The cable conduit starts its way along the robot's arm at the back of the turret, and needs a firm anchor there. Datum: waist axis and floor, x forward, y left.

The conduit's M32 fitting points forward, with its axis at y −100, z 436. It seats on an upright face at x −109, is 50 mm across flats, and has a lock nut behind, 41 mm across flats. The turret offers a flat pad at z 388, from x −102 to −58 and from y −54 to −92. A rib rises along the pad's inner edge, at y −54.

The moving arm tugs at the conduit with up to 100 N along its axis, many times an hour. Coolant mist reaches this place. We need 400 a year.

The fitting wants an upright wall and the pad is level, so an L from one sheet does it: 3 mm S235, laser-cut, bent once with a 3 mm inside radius, and painted against the mist.

The bracket is 70 mm wide, from y −62 to −132. That clears the rib by 8 mm and puts metal under the whole fitting, whose corners reach at most 29 mm from its axis. The wall ends at z 466, 30 mm above that axis, and its top corners are rounded to 20 mm. The hole is 32.5 mm for the M32 thread.

Two M6 screws at y −74 hold the foot, 22 mm apart, where the pad lies under it. The fitting hangs out beyond the pad, but the tug is small: 100 N × 46.5 mm on the 95 mm³ left beside a screw hole makes 49 MPa on average.

The part in build123d (millimetres):

```python
"""Conduit bracket."""

import math
from typing import NamedTuple
from build123d import *

PITCH = {3: 0.5, 4: 0.7, 5: 0.8, 6: 1, 8: 1.25, 10: 1.5, 12: 1.75, 25: 1.5, 32: 1.5}
TAP_DRILL = {3: 2.5, 4: 3.3, 5: 4.2, 6: 5, 8: 6.8, 10: 8.5, 12: 10.2, 25: 23.5, 32: 30.5}
CLEARANCE = {3: 3.4, 4: 4.5, 5: 5.5, 6: 6.6, 8: 9, 10: 11, 12: 13.5}
COUNTERBORE = {3: 6.5, 4: 8, 5: 10, 6: 11, 8: 15, 10: 18, 12: 20}
DRILL_POINT = 140


class Holes(NamedTuple):
    """Like holes: "drill", "tap", "ream", or a flat "seat" for a screw's head. spots are their mouths."""
    kind: str
    d: float
    depth: float
    spots: list
    way: Vector
    through: bool = False

    def on(self, plane):
        return self._replace(spots=[plane.from_local_coords(s) for s in self.spots], way=plane.from_local_coords(self.way) - plane.origin)


def holes(kind, d, spots, start, end, through=False):
    """Holes along z, from start to end."""
    return Holes(kind, d, abs(end - start), [Vector(u, v, start) for u, v in spots], Vector(0, 0, math.copysign(1, end - start)), through)


class Bolts(NamedTuple):
    """Like screws along z: their heads bear at head, and their thread begins at face."""
    m: int
    length: float
    spots: list
    head: float
    face: float
    norm: str = "ISO4762"

    @property
    def way(self):
        return math.copysign(1, self.face - self.head)

    def clear(self, start=None, end=None):
        return holes("drill", CLEARANCE[self.m], self.spots, self.head if start is None else start, self.face if end is None else end, True)

    def seat(self, sunk):
        return holes("seat", COUNTERBORE[self.m], self.spots, self.head - self.way * sunk, self.head)

    def tapped(self, through=None):
        depth = through or math.ceil(self.length - abs(self.head - self.face) + 1.6 * PITCH[self.m])
        return holes("tap", self.m, self.spots, self.face, self.face + self.way * depth, bool(through))


NEAR, AHEAD = Plane.XZ, Plane.YZ  # z toward -y; z toward +x
BRACKET_FACE = 388
BRACKET_SHEET, BRACKET_BEND, BRACKET_X, BRACKET_Y, BRACKET_TOP = 3, 3, (-112, -58), (-132, -62), 466
BRACKET_SCREWS = Bolts(6, 12, [(-92, -74), (-70, -74)], BRACKET_FACE + BRACKET_SHEET, BRACKET_FACE)
CONDUIT_START = (-100, 436)
FITTING = (32, 24, 50, 36)  # M32 x 1.5: thread, bore, across flats, length
BRACKET_HOLE, BRACKET_CORNER = FITTING[0] + 0.5, 20


def turn(points, plane=Plane.XY, mode=Mode.ADD):
    """Revolves a (radius, z) outline about the plane's normal."""
    with BuildSketch(Plane(plane.origin, plane.x_dir, -plane.y_dir)) as outline:
        Polygon(*points, align=None)
    return revolve(outline.sketch, Axis(plane.origin, plane.z_dir), mode=mode)


def disc(d, start, end, plane=Plane.XY, at=(0, 0), mode=Mode.ADD):
    low = plane.shift_origin(plane.from_local_coords((*at, 0))).offset(min(start, end))
    add(Solid.make_cylinder(d / 2, abs(end - start), low), mode=mode)


def prism(sketch, start, end, plane=Plane.XY, draft=0, edge=0, mode=Mode.ADD):
    """Extrudes a sketch along the plane's normal; it narrows toward end by the draft, and its far edge is rounded."""
    face = (plane.offset(start) * sketch).face()
    body = extrude(face, abs(end - start), dir=plane.z_dir * (end - start), taper=draft, mode=Mode.PRIVATE).solid()
    if edge:
        body = body.fillet(edge, body.faces().sort_by(Axis(plane.origin, plane.z_dir * (end - start)))[-1].edges())
    if mode != Mode.PRIVATE:
        add(body, mode=mode)
    return body


def hole_outline(group):
    r, depth, point = group.d / 2, group.depth, 1 / math.tan(math.radians(DRILL_POINT / 2))
    if group.through or group.kind == "seat":
        return [(0, 0), (r, 0), (r, depth), (0, depth)]
    core, floor = drilled(group)
    return [(0, 0), (r, 0), *([(r, depth), (core / 2, depth)] if floor > depth else []), (core / 2, floor), (0, floor + core / 2 * point)]


def drilled(group):
    """The drill's diameter and its full depth under a tap or reamer."""
    if group.kind == "tap":
        return TAP_DRILL[group.d], group.depth + 2.5 * PITCH[group.d]
    return (round(group.d - 0.2, 1), group.depth + 1) if group.kind == "ream" else (group.d, group.depth)


def drill(*groups):
    for group in groups:
        tool = turn(hole_outline(group), mode=Mode.PRIVATE)
        add([Plane(spot, z_dir=group.way).location * tool for spot in group.spots], mode=Mode.SUBTRACT)


def bent(points, sheet, radius):
    """The section of a strip whose middle runs through points."""
    with BuildSketch() as section:
        with BuildLine():
            FilletPolyline(*points, radius=radius + sheet / 2)
        trace(line_width=sheet)
    return section.sketch


half = BRACKET_SHEET / 2
with BuildPart() as bracket:
    section = bent([(BRACKET_X[0] + half, BRACKET_TOP), (BRACKET_X[0] + half, BRACKET_FACE + half), (BRACKET_X[1], BRACKET_FACE + half)], BRACKET_SHEET, BRACKET_BEND)
    prism(section, -BRACKET_Y[0], -BRACKET_Y[1], NEAR)
    fillet(bracket.edges().filter_by(Axis.X).group_by(Axis.Z)[-1], BRACKET_CORNER)
    disc(BRACKET_HOLE, BRACKET_X[0], BRACKET_X[0] + BRACKET_SHEET, AHEAD, CONDUIT_START, Mode.SUBTRACT)
    drill(BRACKET_SCREWS.clear())

result = bracket.part
```
